Two upright copper coils stand one inside the other in a water cooler that is strapped to a compressor running at 57 turns a second. Left alone, their turns would swing and rub through.

The inner coil is 50.85 across its outside. The outer one is 56.06 across its inside, with 14.3 turns at 13.1 pitch, and takes up 196 of height. The inner coil runs past it at both ends. The coils are brazed and leak-tested as one bundle before the shell closes round them.

Find something that ties the turns together, three places round the ring, and leaves the water free to rise between the coils. It stays in water at up to about 40 °C for the unit's life. Quantity: 1,200 a year.

The ring between the coils is (56.06 − 50.85) / 2 = 2.6 wide. A plain round rod of 2.5 drops into it and leaves about 0.05 on each side, a good gap for brazing. Being round, it meets each turn at a small spot that the braze fills.

It is 198 long, which spans the whole outer coil, so every turn of that coil is tied at three places to the inner turns beside it. Three rods fill only a few per cent of the ring, and the water keeps its way up.

Copper is the obvious material: it takes the same braze as the coils, expands with them and makes no galvanic couple with them. Drawn rod already has the right diameter, so the part is only cut to length. Notches for the turns would add work and need the pitch to match.

CAD program (build123d, mm):

```python
"""Coil stay."""

from build123d import *

Z = Vector(0, 0, 1)
UPWARD = (Align.CENTER, Align.CENTER, Align.MIN)
COIL_STAY_D = 2.5
COIL_STAY_Z = (204, 402)


def aim(at, along, across=None):
    """A place whose z lies along a direction."""
    return Plane(at, x_dir=across, z_dir=along).location


def rod(at, along, d, length, mode=Mode.ADD):
    with Locations(aim(at, along)):
        Cylinder(d / 2, length, align=UPWARD, mode=mode)


def steps(start, *rows):
    """Lengths one after the other along z: (diameter, length), or (size, length, a function that draws another form than a rod)."""
    for size, length, *form in rows:
        (form[0] if form else rod)((0, 0, start), Z, size, length)
        start += length


d = COIL_STAY_D
length = COIL_STAY_Z[1] - COIL_STAY_Z[0]

with BuildPart() as p:
    steps(0, (d, length))

result = p.part
```
